Join a drone's landing leg to the bracket under its body, so that a dealer can change the leg's tube with a hex key.

Use the leg's axis, with zero where the tube enters; up is toward the body. The tube is carbon, 22 mm outside with a 1 mm wall, and its top end is at 34 mm. The bracket is a fork 20 mm thick with a 10.1 mm slot. Its lower edges are at 38 mm, square to the leg. Two M5 bolts cross the slot at 47 mm, 7 mm either side of the axis, in the plane in which the leg leans. The slot's roof is 60 mm up on the axis and drops to 57 mm at 12.5 mm to the outer side.

A hard landing pushes 247 N up the leg. It also pushes 62 N sideways at the skid, 358 mm below zero, in the leaning plane. Mud and rain; two per aircraft, 400 a year.

Landing thrust should reach the bracket through solid faces, not through a clamp or bolts. The tube therefore bottoms in a 34 mm deep bore, and a shoulder at 38 mm bears on the fork's edges.

Above it, a tongue 10 × 25 mm fills the slot and takes the bolts. The sideways load bends it there with 62 N × 405 mm = 25 N m. With both 5.3 mm holes taken off, that is about 41 MPa, easy for 6061-T6. The tongue ends at 55 mm, under the sloping roof.

The socket is 27 mm across, with a 22.1 mm bore. A 2 mm slit through one side lets two M3 screws, at 7 and 21 mm, pinch the tube; each jaw is part of a 10 mm wide lug. The slit lies on the side where the leaning leg causes least bending stress. It is cut with a 63 mm saw, whose centre passes 38 mm from the socket's axis and stops at 8.5 mm. The slit ends in the saw's arc, at 25 mm in the bore, which is above the upper screw. To cut as deep, a 40 mm saw would pass with its centre 4.5 mm from the lug's end, but the arbor of such a saw has a radius of 5 mm, even without its collars. The 63 mm saw leaves 16 mm for arbor and collars. The rest is milled, then tumbled and anodised.

CAD program (OpenSCAD, mm):

```openscad
// Leg socket.

$fn = 96;
eps = 0.01;

M3_CLEAR = 3.4;
CLAMP_PLAY = 0.1;
LEAD_IN = 0.5;
LEG_TUBE_D = 22;
SOCKET_D = 27;
SOCKET_MOUTH = 358;
SOCKET_SHOULDER = 396;
LEG_HEAD = 392;
SOCKET_LUG = 22;
SOCKET_PINCH_X = 18;
SOCKET_PINCHES = [7, 21];
SOCKET_SLIT = 2;
SLIT_SAW_D = 63;
SLIT_SAW_AT = [38, 8.5];  // the slit ends in the saw's arc; arbor and collars have 16 mm beside the lug
PINCH_WIDTH = 10;
PINCH_BLEND = 4.2;
BLADE_T = 10;  // the socket's tongue; the shoulder beside it bears on the bracket's cheeks
BLADE_WIDTH = 25;
BLADE_END = 413;
BLADE_CORNER = 1;
LEG_BOLT_Z = 405;
LEG_BOLT_Y = [-7, 7];
LEG_BOLT_HOLE = 5.3;

shoulder = SOCKET_SHOULDER - SOCKET_MOUTH;

// The chamfer at the mouth of a bore that goes up from z = 0.
module lead_in(diameter) {
    translate([0, 0, -eps])
        cylinder(h = 2 * LEAD_IN + eps,
                 r1 = diameter / 2 + LEAD_IN + eps,
                 r2 = diameter / 2 - LEAD_IN);
}

// A round collar with a lug along +x.
module pinch_section(diameter, reach) {
    offset(r = -PINCH_BLEND) offset(delta = PINCH_BLEND)
        union() {
            circle(d = diameter);
            translate([0, -PINCH_WIDTH / 2]) square([reach, PINCH_WIDTH]);
        }
}

// Clearance in the near jaw and M3 in the far one, along +y.
module pinch_hole() {
    rotate([-90, 0, 0])
        translate([0, 0, -eps]) {
            cylinder(h = PINCH_WIDTH + 2 * eps, r = 1.5);
            cylinder(h = PINCH_WIDTH / 2 + eps, d = M3_CLEAR);
        }
}

// The tongue, with rounded corners and a chamfered end.
module blade() {
    height = BLADE_END - SOCKET_SHOULDER;
    hull()
        for (x = [-1, 1], y = [-1, 1])
            translate([x * (BLADE_T / 2 - BLADE_CORNER), y * (BLADE_WIDTH / 2 - BLADE_CORNER), 0]) {
                translate([0, 0, -1])
                    cylinder(h = height - LEAD_IN + 1, r = BLADE_CORNER);
                translate([0, 0, height - LEAD_IN])
                    cylinder(h = LEAD_IN, r1 = BLADE_CORNER, r2 = BLADE_CORNER - LEAD_IN);
            }
}

module slit() {
    rotate([90, 0, 0])
        linear_extrude(SOCKET_SLIT, center = true)
            hull()
                for (z = [-1, 1])
                    translate([SLIT_SAW_AT[0], z * SLIT_SAW_AT[1]])
                        circle(d = SLIT_SAW_D, $fn = 240);
}

difference() {
    union() {
        linear_extrude(shoulder) pinch_section(SOCKET_D, SOCKET_LUG);
        translate([0, 0, shoulder]) blade();
    }

    translate([0, 0, -eps])
        cylinder(h = LEG_HEAD - SOCKET_MOUTH + eps, d = LEG_TUBE_D + CLAMP_PLAY);
    lead_in(LEG_TUBE_D + CLAMP_PLAY);

    slit();

    for (z = SOCKET_PINCHES)
        translate([SOCKET_PINCH_X, -PINCH_WIDTH / 2, z]) pinch_hole();

    for (y = LEG_BOLT_Y)
        translate([0, y, LEG_BOLT_Z - SOCKET_MOUTH])
            rotate([0, 90, 0])
                cylinder(h = BLADE_T + 2, d = LEG_BOLT_HOLE, center = true);
}
```
